Five turning spirals hold a stack of paper cups by the rims and release one cup at a time. Design the body that carries them; 200 a year.

Origin: the cups' axis, at the underside of the deck it hangs from. Cup rims are 76 across; a stack weighs 1.6 N. The spirals, 36 across and 30.5 long, turn on 6 mm steel pins on a radius of 54, at 0, 72, 144, 216 and 288 degrees. The pins are 40 long and knurled to 6.3 at the foot, to be pressed in; their tops stand in 6.4 holes in the deck. A toothed ring, 153 across and 13.5 high, drives them; it runs on a flange at its foot, 148 across, 140 inside and 3 thick. Both need 0.5 end play under the deck.

A pinion, 33 across, turns at x = -90 and ends 11 below the deck; it is only pushed onto its shaft. A motor screw's head sits at x = -75, y = 35. M4 nuts in the deck: radius 89, at 90, 210 and 330 degrees.

Stay within 46 below the deck. Dry, near food.

Ring and spirals rub on this body without grease, so it is acetal. At 200 a year a mould wouldn't pay; it is milled from 40 mm plate, mostly from the top, to 38 high and 168 across.

A 7 mm floor holds the five pins. Pockets 37.5 across take the spirals and break into the 80 cup hole, so each spiral reaches in to a radius of 36 and catches the rim by 2.

The ring's flange sits in a 148.6 recess at 24 above the foot, which leaves its top 0.5 under the deck. Above it the bore widens to 156 to clear the teeth, with a wall of 6 outside.

On the left a window opens that wall for the pinion and the screw head. Its ledge lies 0.5 below the pinion, so the pinion can't slip off its shaft. Three round ears with 4.5 through holes take long M4 screws up into the deck.

The part in FreeCAD (millimetres):

```python
"""Separator housing, about the cups' axis. z = 0 is its foot, 38 below the deck's underside, and z points up."""

import math
import FreeCAD as App
import Part
from FreeCAD import Vector

CLEAR = {3: 3.4, 4: 4.5, 5: 5.5, 6: 6.6, 8: 9}  # clearance holes


def polar(r, degrees, z=0):
    return Vector(r * math.cos(math.radians(degrees)), r * math.sin(math.radians(degrees)), z)


MODULE = 1.5
RING_INNER = 90
RING_OUTER = 100
SPIRAL_TEETH = 18
SPIRAL_R = MODULE * (RING_INNER - SPIRAL_TEETH) / 2
SPIRAL_ANGLES, EAR_ANGLES, EAR_R = (0, 72, 144, 216, 288), (90, 210, 330), 89
HOUSING_D, HOUSING_H, HOUSING_FLOOR, CUP_WAY = 168, 38, 7, 80
RING_SEAT = 24
RING_SKIRT = 3
RING_SKIRT_D = 148
SPIRAL_D = 36
PIN_D = 6


def holes(shape, d, points, depth):
    """The shape with holes cut upwards from the points."""
    for p in points:
        shape = shape.cut(Part.makeCylinder(d / 2, depth, p))
    return shape


def housing_outline():
    """A round face with three ears, their inner corners filleted."""
    body_r, ear_r, fillet_r = HOUSING_D / 2, 10, 9
    # angle at the axis between an ear's centre and its fillets' centres
    to_fillet, between = body_r + fillet_r, ear_r + fillet_r
    turn = math.degrees(math.acos((to_fillet**2 + EAR_R**2 - between**2) / (2 * to_fillet * EAR_R)))

    def corner(ear_angle, angle):
        """A fillet's end on the body, its middle and its end on the ear."""
        centre = polar(to_fillet, angle)
        ear = polar(EAR_R, ear_angle)
        on_body = polar(body_r, angle)
        on_ear = ear + (centre - ear) * (ear_r / between)
        way = (on_body + on_ear) * 0.5 - centre
        middle = centre + way * (fillet_r / way.Length)
        return on_body, middle, on_ear

    edges = []
    for a in EAR_ANGLES:
        start, middle_in, ear_start = corner(a, a - turn)
        end, middle_out, ear_end = corner(a, a + turn)
        edges += [
            Part.Arc(start, middle_in, ear_start).toShape(),
            Part.Arc(ear_start, polar(EAR_R + ear_r, a), ear_end).toShape(),
            Part.Arc(ear_end, middle_out, end).toShape(),
            Part.Arc(end, polar(body_r, a + 60), polar(body_r, a + 120 - turn)).toShape(),
        ]
    return Part.Face(Part.Wire(edges))


RING_ROOM = MODULE * (RING_OUTER + 4)

# room for the pinion and its motor's screws
window = Part.makeBox(48, 70, HOUSING_H, Vector(-110, -24, RING_SEAT + RING_SKIRT - 0.5))
window = window.makeFillet(7, [e for e in window.Edges if e.BoundBox.ZLength > HOUSING_H / 2])

housing = housing_outline().extrude(Vector(0, 0, HOUSING_H))
housing = holes(housing, RING_ROOM, [Vector(0, 0, RING_SEAT + RING_SKIRT - 0.5)], HOUSING_H)
housing = holes(housing, RING_SKIRT_D + 0.6, [Vector(0, 0, RING_SEAT)], HOUSING_H)
housing = housing.cut(window)
housing = holes(housing, SPIRAL_D + 1.5, [polar(SPIRAL_R, a, HOUSING_FLOOR) for a in SPIRAL_ANGLES], HOUSING_H)
housing = holes(housing, CUP_WAY, [Vector(0, 0, 0)], HOUSING_H)
housing = holes(housing, PIN_D, [polar(SPIRAL_R, a) for a in SPIRAL_ANGLES], HOUSING_FLOOR)
housing = holes(housing, CLEAR[4], [polar(EAR_R, a) for a in EAR_ANGLES], HOUSING_H)

result = housing.removeSplitter()
Part.show(result)
```
